An oil tank with its pump rides on the moving head of a stone saw. Filled, it weighs about 170 kg and stands on two of these parts. They lie 380 mm apart, across the tank, under a floor 6 mm thick and 378 mm wide.

Below is a cast shelf 25 mm thick, reached from underneath by a fitter with a key. Two ribs, 22 mm wide, run under the shelf at right angles to this part, centred about 157 mm to either side of its middle. The tank's floor should stand at least 40 mm above the shelf, so that slurry can be hosed out, and must not be pierced. The yearly number is 200.

Each part carries about 850 N, so strength does not decide anything here; threads and height do. I use a square mild steel bar, 50 x 50 mm and 340 long. It lifts the floor by 50 mm and stays 19 mm inside the floor's edge at each end, which leaves room for a weld.

Two M12 threads enter from below, 24 mm deep. A 45 mm screw through the 25 mm shelf engages 20 mm. The drill's tip ends about 31 mm up, so 19 mm of solid steel remains under the tank and no oil can leak through.

The threads stand 200 mm apart. That puts each screw about 46 mm clear of the nearest rib, enough for its head and a key. Bright bar is straight and flat as bought, so the part is only sawn, drilled and tapped before it is welded on.

The model, in CadQuery:

```python
"""Tank foot."""

import cadquery as cq

PITCH = {12: 1.75}  # ISO coarse threads
TANK_FOOT = 50
TANK_FOOT_L = 340
TANK_FOOT_SCREWS = 200


def drill_size(thread, depth):
    """Diameter and depth of the drill that goes first."""
    pitch = PITCH[thread]
    return round(thread - pitch + 0.01, 1), depth + 2 * pitch


def tapped(thread, depth):
    core, deep = drill_size(thread, depth)
    return (
        cq.Workplane("XZ")
        .polyline([
            (0, 0),
            (thread / 2, 0),
            (thread / 2, depth),
            (core / 2, depth),
            (core / 2, deep),
            (0, deep + 0.3 * core),
        ])
        .close()
        .revolve(360, (0, 0, 0), (0, 1, 0))
    )


hole = tapped(12, 24)

result = (
    cq.Workplane("XY")
    .box(TANK_FOOT, TANK_FOOT_L, TANK_FOOT, centered=(True, True, False))
    .cut(hole.translate((0, -TANK_FOOT_SCREWS / 2, 0)))
    .cut(hole.translate((0, TANK_FOOT_SCREWS / 2, 0)))
)
```
